- Guards a robot's lidar from above: hands, branches, and a fall against a wall.
- Datum: the lidar's axis, at the face that the lidar stands on; z is up.
- Lidar: 86 mm across, 73 high. It looks out sideways, so its view must stay free.
- Three posts, 11 mm across, end at z = 95 on a 51 mm radius, one straight behind the axis and the others 120° apart. Each has an M4 thread in its end.
- Load: a 150 N hand, pressing down anywhere.
- Nothing standing up on top that catches a sleeve.
- Rain and sun.
- 200 a year.

The three posts hold this cap at its edge, so it has to span the lidar by itself. A flat disc does that. Even taken as a simple beam of 102 mm, 150 N in the middle gives 3.8 N m, or 5 MPa on 114 × 6.35 mm of 6061-T6. The rim between two posts is worse: it lies 31.5 mm outside their line, so the hand gives 4.7 N m there, or 8 MPa on the 84 mm that the two countersinks leave. The alloy yields at about 240 MPa.

The screws ask for more thickness than the bending does. An M4 countersink goes 2.2 mm deep before it meets its hole, and 6.35 mm leaves 4.1 mm of metal under it. The heads lie flush, so nothing catches.

At 114 mm across, the disc covers the posts' outer edges by 0.5 mm and leaves 1.5 mm between countersink and rim. The rim's chamfers take 0.5 mm of each: the posts still bear on their whole ends, and 1 mm of flat stays outside each countersink. It lies 22 mm above the lidar.

It is laser cut from plate, then chamfered, drilled and countersunk, and anodised black. The laser leaves the rim's two edges sharp, and hands reach them: both get a 0.5 mm chamfer before the disc is anodised.

The part in build123d (millimetres):

```python
"""Cage top. Its underside lies on z = 0 here, which is z = 95 from the brief's datum; +y points back."""

from functools import cache
from build123d import *

CLEAR = {3: 3.4, 4: 4.5, 5: 5.5, 6: 6.6, 8: 9}  # clearance holes
SUNK = 2.24  # ISO 10642 head over thread diameter
BELOW = (Align.CENTER, Align.CENTER, Align.MAX)
ABOVE = (Align.CENTER, Align.CENTER, Align.MIN)


def sunk(places, depth):
    return [place * Pos(0, 0, -depth) for place in places]


def polar(radius, count, start=0, z=0):
    return [Rot(0, 0, start + 360 * k / count) * Pos(radius, 0, z) for k in range(count)]


def drill(places, d, depth, point=False):
    """Holes from each place into the work; a blind one ends in the drill's point."""
    with Locations(*places):
        Cylinder(d / 2, depth, align=BELOW, mode=Mode.SUBTRACT)
    if point:
        with Locations(*sunk(places, depth)):
            Cone(0, d / 2, 0.3 * d, align=BELOW, mode=Mode.SUBTRACT)


def countersink(places, d, depth):
    drill(places, CLEAR[d], depth)
    with Locations(*places):
        Cone(0, SUNK * d / 2, SUNK * d / 2, align=BELOW, mode=Mode.SUBTRACT)


CAGE_R = 51
CAGE_D = 114
CAGE_TOP_T = 6.35
CAGE_POSTS = polar(CAGE_R, 3, 90)


@cache
def make_cage_top():
    with BuildPart() as top:
        Cylinder(CAGE_D / 2, CAGE_TOP_T, align=ABOVE)
        chamfer(top.edges().filter_by(GeomType.CIRCLE), 0.5)  # hands reach the rim
        countersink([post * Pos(0, 0, CAGE_TOP_T) for post in CAGE_POSTS], 4, CAGE_TOP_T)
    return top.part


result = make_cage_top()
```
